We need the plate that carries a hydraulic travel drive at the rear of a track frame, 300 a year.

Datum: the sprocket's axis and its middle plane. The drive's flange, 284 across, seats 68 inboard of that plane. It has a spigot of 210 and twelve M16 threads on a 250 circle, the first 15 degrees off the horizontal. The frame ends in a vertical plate whose rear face is 311 ahead of the axis. A sheet guard, 10 thick and 130 deep, is joined to the inboard face, 89 from the middle plane, and to the frame's plate. It is bent round the axis at 142 inside radius, and its two legs close by 11 degrees each toward the frame.

The chain pulls forward with 33 kN in the middle plane, and the drive reacts with 7.5 kN m. A caught stone makes the pull 104 kN for a moment. The seat must be true once everything is joined. Outdoors, in mud.

A drive seat cannot stay flat through welding, so it is machined afterwards. I start from 25 mm S355, laser-cut, and sink a seat of 290 by 4 mm, which leaves 21 under the flange. The 210 bore has a 1 mm lead-in, and twelve 17.5 holes take the screws.

The outline follows the guard: a radius of 160 behind, 8 mm outside the guard for its fillet weld, then straight sides parallel to the legs.

At the frame the plate is 205 high. The torque bends it in its plane with 43 MPa, and the pull adds 6. The pull also acts 76.5 mm off the plate's middle, which gives 118 MPa. The sum, 167 MPa, is under half the yield before the guard stiffens anything. A caught stone, with the torque still on, would bring the plate alone to about 435 MPa, past its yield; with the guard's legs as a channel it is about 90.

The cut edges are broken by 0.4 mm.

The part in CadQuery (millimetres):

```python
"""Motor plate. The origin is on the sprocket's axis, in the plate's inboard face, 89 inboard of the sprocket's middle plane; X runs to the rear, Y up and Z outboard."""

from math import cos, radians, sin, tan
import cadquery as cq

CENTRES = 1722
EDGE_BREAK = 0.4  # on the cut edges that a hand or a hose meets
BEAM_END = 1391
END_T = 20
MOTOR_T = 21
MOTOR_R = 160
MOTOR_PLATE_T, MOTOR_SEAT_D = 25, 290  # the drive's seat is sunk to MOTOR_T after welding
MOTOR_BORE, MOTOR_PCD, MOTOR_BOLTS, MOTOR_HOLE = 210, 250, 12, 17.5  # travel drive face: spigot 210, 12 x M16 on 250
HOOP_LEAN = 11
MOTOR_FRONT = BEAM_END + END_T - CENTRES


def teardrop(radius, front):
    """An outline about the sprocket's axis, round behind and tapering to the line x = front, parallel to the motor guard."""
    lean = radians(HOOP_LEAN)
    touch = (-radius * sin(lean), radius * cos(lean))
    foot = (front, touch[1] + (front - touch[0]) * tan(lean))
    return (
        cq.Workplane("XY")
        .moveTo(*touch)
        .lineTo(*foot)
        .lineTo(foot[0], -foot[1])
        .lineTo(touch[0], -touch[1])
        .threePointArc((radius, 0), touch)
        .close()
    )


part = teardrop(MOTOR_R, MOTOR_FRONT).extrude(MOTOR_PLATE_T)
part = part.faces("|Z").edges().chamfer(EDGE_BREAK)

seat = cq.Workplane("XY", origin=(0, 0, MOTOR_T))
part = part.cut(seat.circle(MOTOR_SEAT_D / 2).extrude(MOTOR_PLATE_T - MOTOR_T))

result = (
    part.copyWorkplane(seat)
    .pushPoints([(0, 0)])
    .cskHole(MOTOR_BORE, MOTOR_BORE + 2, 90)
    .polarArray(MOTOR_PCD / 2, 180 / MOTOR_BOLTS, 360, MOTOR_BOLTS)
    .hole(MOTOR_HOLE)
)
```
